Inside a litter drum, this wall keeps 5 kg of clean litter apart while clumps leave. The drum's inner radius is 237 mm at its middle and falls toward flat ends 209 mm ahead and 207 mm behind. Angles run anticlockwise from the right, seen from the front. The waste port is at 55°, 134 mm across by 160 mm along the axis, and points straight down after a turn of 215°. Then the pocket behind the wall must hold 6.6 litres, and clumps, which slide from about 30°, must reach the port from the drum's whole length. Pegs of 4.7 mm stand in both ends at radius/angle 165/159° and 175/122°; a groove for a 2.5 mm edge runs along the drum at 73.5°. A sieve hinged 163 mm left of the axis swings 36° and stops on this wall. It meets urine and wash water. 50,000 a year.

One curved sheet does both jobs: an arc encloses the pocket, and a flatter part beyond it becomes the ramp. After the 215° turn this ramp stands at 52°, well over the 30° that clumps need. The last stretch turns radial and stands in the groove beside the port.

The drum is longer than the port, so two wings rise from the ramp and close in from 196 to 68 mm off the middle. They lie at 43° to the fall line. The slope along them is still 35°, which leaves less margin than the ramp has, so sticky clumps want a trial.

PP sheds wet litter and stands washing. The wall is 2.5 mm thick, with six ribs on the pocket's side, where clumps never slide; they stand up to 10.7 mm off its face, and 9 mm along the ramp. Eyes on that side slip over the pegs. The edge stays 0.4 mm off the drum, and two corners are cut away for the sieve's arms.

The model, in CadQuery:

```python
"""Partition. Walls off the pocket that holds the clean litter while the clumps slide to the port."""

import math
import cadquery as cq


def sind(angle):
    return math.sin(math.radians(angle))


def cosd(angle):
    return math.cos(math.radians(angle))


def tand(angle):
    return math.tan(math.radians(angle))


def polar(radius, angle):
    """x and z about the drum's axis; angles run counter-clockwise, seen from the front."""
    return radius * cosd(angle), radius * sind(angle)


WALL = 2.5
RIB = 1.8
DRAFT, DEEP_DRAFT = 0.6, 1
FAR = 700
SIDES = (1, -1)
DRUM_R, DRUM_WALL = 240, 3
DRUM_FRONT = -212
DRUM_REAR = 210
BELLY_R, SHOULDER_R = 1070, 138  # the two arcs of the drum's flank
BELLY_FROM, BELLY_TO = 2, 8  # the belly's slope at the joint and at the shoulder
NOSE_ROUND = 5
FLANGE_R = 250
PORT_ANGLE = 55
BAFFLE_POINTS = ((153.5, 177.6), (163, 145), (169, 117))  # the partition's middle line: radius, angle
BAFFLE_PULL, BAFFLE_KNEE, BAFFLE_TURN, BAFFLE_BRINK = 138, 60, 13, 8  # the knee turns it into a ramp of 52 degrees at the dump
BAFFLE_FOOT = PORT_ANGLE + 18.5  # its last wall is radial, and stands in a groove beside the port
BAFFLE_RIBS, BAFFLE_RIB_X, BAFFLE_RIB_H = (-135, -81, -27, 27, 81, 135), (-75, 190), 12  # in the pocket
WING_FROM, WING_TO, WING_T, WING_DRAFT = (58, 196, 15), (176, 68, 28), 2.4, 0.7  # a wing's ends: x as the partition is drawn, y, height
BAFFLE_NOTCH_Y, BAFFLE_NOTCH_Z = 189, 22
PEG_D, PEG_Y, PEG_PLACES = 5, 191, ((165, 159), (175, 122))

KNEE_Y = BELLY_R * (sind(BELLY_TO) - sind(BELLY_FROM))
KNEE_R = DRUM_R - BELLY_R * (cosd(BELLY_FROM) - cosd(BELLY_TO))


def drum_r(y, off=0):
    """Radius of the drum's flank at y, or of a face that stands off it."""
    if abs(y) <= KNEE_Y + off * sind(BELLY_TO):
        return DRUM_R - BELLY_R * cosd(BELLY_FROM) + math.sqrt((BELLY_R + off) ** 2 - (abs(y) + BELLY_R * sind(BELLY_FROM)) ** 2)
    return KNEE_R - SHOULDER_R * cosd(BELLY_TO) + math.sqrt((SHOULDER_R + off) ** 2 - (abs(y) - KNEE_Y + SHOULDER_R * sind(BELLY_TO)) ** 2)


def globe(off, nose):
    """The drum's solid body, or one that stands off it."""
    knee = KNEE_Y + off * sind(BELLY_TO)
    front, rear = DRUM_FRONT - off, DRUM_REAR + off
    section = cq.Workplane("XY").moveTo(0, front).lineTo(drum_r(front, off), front)
    for a, b in ((front, -knee), (-knee, 0), (0, knee), (knee, rear)):
        section = section.threePointArc(*[(drum_r(y, off), y) for y in ((a + b) / 2, b)])
    outline = section.lineTo(0, rear).close().val()
    outline = outline.fillet2D(nose, [v for v in outline.Vertices() if v.X > 1 and abs(v.Y) > knee + 1])
    body = cq.Workplane("XY").add(outline).toPending().revolve(360, (0, 0, 0), (0, 1, 0))
    return body.rotate((0, 0, 0), (0, 1, 0), -PORT_ANGLE)


def baffle_line(off=0):
    """Points in x and z of the partition's middle line, or of one that lies so far below it.

    It is turned so that the piece lies level: an arc, a ramp, and a wall that runs on into the drum's.
    """
    arc = cq.Edge.makeThreePointArc(*[cq.Vector(*polar(r, angle + 90 - BAFFLE_PULL)) for r, angle in BAFFLE_POINTS])
    line = [(arc.positionAt(t), arc.tangentAt(t)) for t in (0, 0.5, 1)]
    end, way = line[-1]
    heading = math.degrees(math.atan2(way.y, way.x))
    ramp = cq.Vector(*polar(1, heading - BAFFLE_TURN))
    foot = cq.Vector(*polar(1, BAFFLE_FOOT + 90 - BAFFLE_PULL))
    knee = end + cq.Vector(*polar(2 * BAFFLE_KNEE * sind(BAFFLE_TURN / 2), heading - BAFFLE_TURN / 2))
    brink = foot * (knee.cross(ramp).z / foot.cross(ramp).z)
    back = BAFFLE_BRINK * math.tan(ramp.getAngle(foot) / 2)
    line += [(knee, ramp), (brink - ramp * back, ramp), (brink + foot * back, foot), (foot * FLANGE_R, foot)]
    points = [p + way.cross(cq.Vector(0, 0, 1)) * off for p, way in line]
    return [(p.x, p.y) for p in points]


def trace(p):
    """Starts an outline with the line through these points."""
    return (
        cq.Workplane("XZ", origin=(0, FAR / 2, 0))
        .moveTo(*p[0])
        .threePointArc(p[1], p[2])
        .tangentArcPoint(p[3], relative=False)
        .lineTo(*p[4])
        .tangentArcPoint(p[5], relative=False)
        .lineTo(*p[6])
    )


def baffle_inside(more=0):
    """All that lies on the cat's side of the partition, and so much more of its wall."""
    face = baffle_line(WALL / 2 - more)
    a, b = face[0], face[-1]
    return (
        trace(face)
        .lineTo(b[0] + 90, b[1])
        .lineTo(b[0] + 90, 0)
        .lineTo(a[0] - 90, 0)
        .lineTo(a[0] - 90, a[1])
        .close()
        .extrude(FAR)
    )


BELOW_LINE = baffle_inside(WALL / 2).val()


def baffle_z(x):
    """The height of the middle line at x."""
    column = cq.Edge.makeLine(cq.Vector(x, 0, 0), cq.Vector(x, 0, FAR)).intersect(BELOW_LINE)
    return max(v.Z for v in column.Vertices())


def wing(side):
    """A fence on the ramp."""
    (start, low), (end, high) = ((cq.Vector(x, side * y, baffle_z(x)), h) for x, y, h in (WING_FROM, WING_TO))
    run, up = end - start, cq.Vector(0, 0, 1)
    across = up.cross(run).normalized()
    lean = across.cross(up) * tand(2)
    section = [start - run * 0.1 + up * z + across * (s * (WING_T / 2 + z * tand(WING_DRAFT)))
               for z, s in ((9, 1), (9, -1), (-high - 1, -1), (-high - 1, 1))]
    outline = [at + (up - lean * way) * z - across * WING_T
               for at, way, z in ((start, 1, 8), (start, 1, -low), (end, -1, -high), (end, -1, 8))]
    wall = cq.Solid.extrudeLinear(cq.Wire.makePolygon(section, close=True), [], run * 1.2)
    limits = cq.Solid.extrudeLinear(cq.Wire.makePolygon(outline, close=True), [], across * (2 * WING_T))
    return cq.Workplane(obj=wall).intersect(cq.Workplane(obj=limits)).intersect(baffle_inside(1))


def baffle_rib():
    """A rib on the pocket's side, from near the lip to the brink."""
    xs = range(*BAFFLE_RIB_X, 20)
    highs = [BAFFLE_RIB_H * share for share in (0.3, 0.7, *[1] * (len(xs) - 2))]
    sections = []
    for x, high in zip(xs, highs):
        lean = tand(3) * (2 * (x - xs[0]) / (xs[-1] - xs[0]) - 1)  # of a section, so that both ends have draft
        base = baffle_z(x)
        corners = [cq.Vector(x - z * lean, s * (RIB / 2 - z * tand(DEEP_DRAFT)), base + z)
                   for z, s in ((-3, 1), (-3, -1), (high, -1), (high, 1))]
        sections.append(cq.Wire.makePolygon(corners, close=True))
    return cq.Workplane(obj=cq.Solid.makeLoft(sections))


BAFFLE_EYES = [polar(r, angle + 90 - BAFFLE_PULL) for r, angle in PEG_PLACES]

low, top = baffle_line(WALL / 2), baffle_line(-WALL / 2)
partition = (
    trace(low)
    .lineTo(*top[6])
    .lineTo(*top[5])
    .tangentArcPoint(top[4], relative=False)
    .lineTo(*top[3])
    .tangentArcPoint(top[2], relative=False)
    .threePointArc(top[1], top[0])
    .tangentArcPoint(low[0], relative=False)
    .close()
    .extrude(FAR)
)

# eyes for the pegs
spread = 2 * 22 * tand(DRAFT)
eye = (
    cq.Workplane("XY")
    .rect(12, 2.2)
    .workplane(offset=-22)
    .rect(12 + spread, 2.2 + spread)
    .loft(ruled=True)
)
for x, z in BAFFLE_EYES:
    for t in SIDES:
        partition = partition.union(eye.translate((x, t * PEG_Y, z + PEG_D + 0.5)))

rib = baffle_rib()
for y in BAFFLE_RIBS:
    partition = partition.union(rib.translate((0, y, 0)))
partition = partition.cut(baffle_inside())

for t in SIDES:
    pegs = (
        cq.Workplane("XZ", origin=(0, t * PEG_Y + 5, 0))
        .pushPoints(BAFFLE_EYES)
        .circle(PEG_D / 2 + 0.05)
        .extrude(10)
    )
    partition = partition.cut(pegs)

for t in SIDES:
    partition = partition.union(wing(t))
partition = partition.intersect(globe(-DRUM_WALL - 0.4, 2 * NOSE_ROUND - DRUM_WALL))

# room for the sieve's arms
edge = polar(BAFFLE_POINTS[0][0], 180 - math.degrees(BAFFLE_NOTCH_Z / BAFFLE_POINTS[0][0]) + 90 - BAFFLE_PULL)[0]
for t in SIDES:
    notch = cq.Workplane("XY").box(FAR, FAR, 2 * FAR)
    partition = partition.cut(notch.translate((edge - FAR / 2, t * (BAFFLE_NOTCH_Y + FAR / 2), 0)))

result = partition
```
